- Two of these fasten a calf cuff to a flat metal plate on a leg trainer.
- Datum: the face of the plate that looks toward the crank. The plate's rounded ears are 32 mm wide there, with holes 48 mm apart.
- Through each hole comes an M4 countersunk screw from the cuff's side. 7 mm of it stands out of the datum.
- The cuff takes 100 N from a falling knee.
- Hands and trouser legs touch it, and it is wiped often.
- 1,600 a year.

This is a nut that people can touch, so I make it a plain disc. At 7 mm thick it uses all of the screw that stands out, nearly twice the thread's diameter, and the tip ends flush instead of scratching someone. 

At 22 mm across it sits within the 32 mm ear with 5 mm to spare all round, spreads the clamping, and is large enough to hold in the fingers while the screw is driven from the other side. The outer edge has a 1.5 mm chamfer for cloth and skin.

I leave the rim smooth, because a knurl would collect dirt. Aluminium bar turns and taps quickly, and powder coating covers the face that gets wiped.

The model, in OpenSCAD:

```openscad
// Cuff knob.

$fn = 96;

knob_d = 22;
knob_t = 7;

rotate_extrude()
    polygon([
        [2, 0],
        [knob_d / 2, 0],
        [knob_d / 2, knob_t - 1.5],
        [knob_d / 2 - 1.5, knob_t],
        [2, knob_t]
    ]);
```
